Two lapped plier levers need a permanent pivot that fastens the upper one and lets the lower one swing 36° without binding. Measured from the lap plane, the upper hub runs from z = 0.02 to 3.5 mm with a 5 mm hole, and the lower from -0.02 to -3.5 mm with a 6 mm bore; both are countersunk 90°, 1 mm deep, on their outer faces, and nothing may stand proud, since blades fold past 0.5 mm away. Cutting wire with a full grip puts 1,630 N across the lap, in fresh water and some salt spray, and 200,000 are needed a year.

If the tail were simply spun down, it would squeeze both hubs together and the jaws would bind. So the rivet has a shoulder at z = 0.02 mm: the upper hub is riveted hard against it, and the lower hub keeps its play.

The journal is 5.94 mm in the 6 mm bore. Its countersunk head lies flush, and the 5 mm tail is spun into the other countersink and dressed flush as well.

The weakest section at the lap is the tail, 19.6 mm², so 1,630 N gives 83 MPa in shear. Cold-headed 304 stainless wire carries that, resists the wet and stays soft enough to spin. The height of the shoulder above the head decides the jaws' play, so it is the dimension to hold closely.

CAD program (FreeCAD, mm):

```python
"""Jaw rivet. Flush on both sides. The upper half is riveted down on its shoulder, which leaves the lower half its play."""

import FreeCAD as App
import Part
from FreeCAD import Vector

HEAD_T = 7
LAP_PLAY = 0.04
PIVOT_D, PIVOT_TAIL, PIVOT_PLAY, SINK = 6, 5, 0.06, 1  # the jaw rivet's journal and tail, and the depth of its countersinks


def jaw_journal():
    """The jaw rivet from its head to its shoulder, as (radius, z)."""
    r = (PIVOT_D - PIVOT_PLAY) / 2
    return [(0, -HEAD_T / 2), (r + SINK, -HEAD_T / 2), (r, SINK - HEAD_T / 2), (r, LAP_PLAY / 2)]


tail, top = PIVOT_TAIL / 2, HEAD_T / 2
profile = [*jaw_journal(), (tail, LAP_PLAY / 2), (tail, top - SINK), (tail + SINK, top), (0, top)]
points = [Vector(r, 0, z) for r, z in profile]
face = Part.Face(Part.makePolygon(points + points[:1]))
rivet = face.revolve(Vector(0, 0, 0), Vector(0, 0, 1), 360)

result = rivet
Part.show(result)
```
